Design the plate that closes each end of a dozer blade, 800 a year, one shape for both sides. Heights are from the ground; distances run rearward from the blade's datum line.

- The 6 mm face plate starts at 136 mm back and 345 mm high and runs forward to −15 mm. It turns down there with a 22 mm radius, hollows through a corner at 72 mm back and 195 mm high with a 200 mm radius, and ends at 27 mm back and 76 mm high.
- A cutting edge carries on in line from there to the ground.
- The back plate's rear face is 130 mm back, and its underside 80 mm high. A bend of 26 mm outside radius joins the two.

The plates are 1,544 mm long, and the finished blade must be 1,560 mm wide. It scrapes along kerbs and banks. The cutting edge will wear, and the end shouldn't touch the ground before about 20 mm has gone.

The two widths leave 8 mm for each end, so I cut it from 8 mm S355, a weldable plate that stands scraping along a kerb. A flat plate with no bends or holes serves either side when turned over.

Its front follows the face plate exactly, so soil meets no step there. It carries on down beside the cutting edge and supports its corner, but stops 25 mm above the ground. That leaves the wear allowance asked for.

At the rear the plate reaches 136 mm, which is 6 mm past the back plate and gives the fillet weld a land. The outline's corner at 136 mm back is 95 mm high, which keeps the land at 6 mm or more all the way round the back plate's bend. With that corner at 110 mm, the slanting edge below it would leave only 2.6 mm there, too little for that weld. The lower edge rises from 25 mm at the front towards 40 mm at the back. The two lower rear corners are rounded at 30 mm, so they ride over stones instead of catching.

The part in CadQuery (millimetres):

```python
"""Blade end."""

import cadquery as cq

BLADE_H = 345
BLADE_BACK = 130
BLADE_END = 8
BLADE_FACE = [(BLADE_BACK + 6, BLADE_H), (-15, BLADE_H, 22), (72, 195, 200), (27, 76)]


def shape(corners, t):
    """A plate, t thick about XY, with corners at (x, y) or (x, y, radius)."""
    body = cq.Workplane("XY").polyline([c[:2] for c in corners]).close().extrude(t / 2, both=True)
    for x, y, *radius in corners:
        if radius:
            body = body.edges(cq.selectors.NearestToPointSelector((x, y, 0))).fillet(radius[0])
    return body


outline = [*BLADE_FACE, (8, 25), (BLADE_BACK - 20, 40, 30), (BLADE_BACK + 6, 95, 30)]
t = BLADE_END

result = shape(outline, t)
```
